- Carries a glass encoder disc on a motor shaft: 26 mm across, 10 mm bore, 1 mm thick, 1.1 g, cemented on.
- Datum: top of the shim that this part stands on, z away from the motor.
- Shaft: 6.345 mm, plain, ending at z = 6.9 with a 0.5 mm chamfer.
- Disc underside at z = 6.0. It must run true, because a sensor reads it across 0.4 mm.
- A circuit board lies at z = 8.3.
- The key for an M2.5 x 3 set screw comes in from the side at z = 2.5. Until it is locked, the shaft must turn freely inside.
- A lamp leaves a radius of 7.1 mm up to z = 1.9, and 8.3 mm above.
- 6000 rpm, up to 80,000 rad/s². 3,000 a year.

What matters is that the disc's seat is square to the bore, so both are cut in one chucking, from 6061 bar. The barrel is turned next, and the set screw's hole comes last.

The bore is 6.37 mm, which gives 0.025 mm on the shaft: free to turn during timing, with little tilt. The seat is a flange 15 mm across and 1 mm thick, 6.0 mm above the shim. A 9.95 mm nose passes through the disc with 0.05 mm of play, so the disc can be centred by its tracks before the cement sets. The nose ends 0.8 mm under the board.

Below the flange the barrel is 12 mm across. That clears the lamp and leaves 2.8 mm of wall for the set screw's thread. One screw is enough: the inertia of disc and hub, about 1.1e-7 and 0.4e-7 kg m², at 80,000 rad/s² asks for only 0.012 Nm.

The part in CadQuery (millimetres):

```python
"""Disc hub, drawn from the top of the shim.

SHOULDER_Z, SET_SCREW_Z and DISC_Z are heights from the motor's rear face, which lies HUB_Z below that.
"""

import cadquery as cq

BREAK = 0.3
SCREW = 2.5
SHOULDER_Z = 2.5
SHIM_T = 1.1
HUB_BORE, HUB_BARREL_D, HUB_FLANGE_D, HUB_FLANGE_T, HUB_NOSE_D, HUB_NOSE_L = 6.37, 12, 15, 1, 9.95, 1.5
SET_SCREW_Z = 6.1
DISC_Z = 9.6
HUB_Z = SHOULDER_Z + SHIM_T  # the hub stands on the shim, and that on the shaft's shoulder, so that it keeps its gap while it is timed

seat = DISC_Z - HUB_Z
set_screw = cq.Workplane("YZ").center(0, SET_SCREW_Z - HUB_Z).circle(SCREW / 2).extrude(HUB_BARREL_D)
hub = (
    cq.Workplane("XY")
    .circle(HUB_BARREL_D / 2)
    .extrude(seat)
    .faces(">Z")
    .workplane()
    .circle(HUB_FLANGE_D / 2)
    .extrude(-HUB_FLANGE_T)
    .faces(">Z")
    .workplane()
    .circle(HUB_NOSE_D / 2)
    .extrude(HUB_NOSE_L)
    .faces(">Z")
    .workplane()
    .hole(HUB_BORE)
    .faces("<Z or >Z")
    .edges()
    .chamfer(BREAK)
    .cut(set_screw)
)

result = hub
```
